- Keeps humid room air off the edge of a cold metal plate in a laboratory shaker, so that no dew forms inside. One per machine, 3,000 a year.
- Plate: 104 x 69 mm, corner radius 3 mm, 10 mm thick. Heights count from its top face. Foam of the same outline lies directly below it.
- A removable block with a plastic jacket is set down on the plate, and the jacket must close against this part. The jacket's underside is flat at -1.5 mm outside 117 x 80 mm. Inside that it curves up, at 4.8 mm radius, into an opening of 108 x 71 mm.
- Nothing may get between block and plate.
- Leads run down the plate's front edge: two of 1 mm at 8 mm left of the middle, two of 1.8 mm at 31 mm left.
- All this swings 1.5 mm each way inside a fixed opening of 119.7 x 89.7 mm.
- It meets -5 to 100 °C, water and ethanol.

A soft ring can seal against the plate and the jacket at once, without a precise fit. Closed-cell foam does this, insulates and takes up no water. It must be silicone foam, as the common polyethylene kind softens near 100 °C. Its outline is the same through the whole thickness, so a steel-rule die cuts it from sheet.

The inside follows the plate, 104 x 69 mm. The outside, 114 x 84 mm, reaches under the jacket on all four sides, yet still clears the fixed opening by 1.4 mm at the end of each swing. This leaves webs of 5 mm at the ends and 7.5 mm along the sides, wide enough to cut and handle.

The foam is 10 mm thick, like the plate, but is bonded 0.5 mm lower. Its top thus stays out of the joint between block and plate, and its lower edge covers the seam to the foam below. The jacket squeezes it by 1 mm along the sides and about 0.7 mm at the ends.

Two notches in the front web, 3.6 mm wide and 1.8 mm deep, let the probe leads down; the wider pair just fits side by side. The jacket closes outside the notches, so an open one would let room air up to the plate: both must be filled with silicone sealant round the leads, over the whole width.

CAD program (build123d, mm):

```python
"""Plate collar. Its underside is at z = 0, 10.5 mm below the plate's top face; its front is towards -Y."""

from build123d import *

CUT = Mode.SUBTRACT
PLATE = (104, 69, 3)
COLLAR = (114, 84, 8)
COLLAR_T = 10
SENSOR_X = -8
CUTOUT_X = -31
POWER_WIRE = 1.8

with BuildPart() as collar:
    with BuildSketch():
        RectangleRounded(*COLLAR)
        RectangleRounded(*PLATE, mode=CUT)
        with Locations((SENSOR_X, -PLATE[1] / 2), (CUTOUT_X, -PLATE[1] / 2)):  # the probes' leads run down in these
            Rectangle(2 * POWER_WIRE, 2 * POWER_WIRE, mode=CUT)
    extrude(amount=COLLAR_T)

result = collar.part
```
